Chips from the bed of a router fly into the gap under its side rails, where the gantry's lower wheels run. Design a guard that closes this gap along the whole side.

Take the bed's outer edge, at its upper face and mid-length, as the datum. The gap runs from 8 mm above the bed, where the frame's sill ends, to 38 mm, where the rail begins. The inner faces of sill and rail are both flush with the bed's edge. Screw heads on the wheel axles travel along the gap, only 0.75 mm outside that plane. Corner plates close the ends, 1,000 mm apart.

The bed is MDF with four pilot holes for 3.5 mm tapping screws, 13 mm in from the edge, at 158 and 474 mm to each side of the middle. There is no load but chips and the odd hand. Two go on each machine, 600 a year.

One long angle does the job: 1.5 mm 5052-H32 sheet, cut by laser and folded once. This alloy folds well at an inside radius equal to its thickness.

The upright leg stands on the bed side of the edge plane, so the axle heads keep their full 0.75 mm. It is 49 mm high and overlaps the rail by 11 mm, so chips have no straight way over the top.

The foot is 23 mm wide and lies on the bed. Its four 4.2 mm holes sit over the pilots and leave the 3.5 mm screws some play over nearly a metre of length.

At 998 mm long, the guard has 1 mm free at each corner plate and drops in from above. The free corners are rounded to 2 mm for the hands. The upright also has a 4.2 mm eye near each end, 40 mm up.

The part in CadQuery (millimetres):

```python
"""Side guard."""

import cadquery as cq

SIDES = (-1, 1)
GUARD_T, GUARD_FOOT, GUARD_H, GUARD_L = 1.5, 23, 49, 998
GUARD_SCREWS = [(13, 316 * (k - 1.5)) for k in range(4)]
GUARD_EYES = [(s * 482, 40) for s in SIDES]
GUARD_HOLE_D = 4.2

# An angle folded along y, its outer corner on the y axis: the foot lies along x, the upright along z.
angle = (
    cq.Workplane("XZ")
    .moveTo(GUARD_FOOT, 0)
    .lineTo(GUARD_FOOT, GUARD_T)
    .lineTo(2 * GUARD_T, GUARD_T)
    .tangentArcPoint((GUARD_T, 2 * GUARD_T), relative=False)
    .lineTo(GUARD_T, GUARD_H)
    .lineTo(0, GUARD_H)
    .lineTo(0, 2 * GUARD_T)
    .tangentArcPoint((2 * GUARD_T, 0), relative=False)
    .close()
    .extrude(GUARD_L / 2, both=True)
)
angle = angle.faces(">X").edges("|Z").fillet(2)
angle = angle.faces(">Z").edges("|X").fillet(2)

screws = cq.Workplane("XY").pushPoints(GUARD_SCREWS).circle(GUARD_HOLE_D / 2).extrude(GUARD_T)
eyes = cq.Workplane("YZ").pushPoints(GUARD_EYES).circle(GUARD_HOLE_D / 2).extrude(GUARD_T)

result = angle.cut(screws).cut(eyes)
```
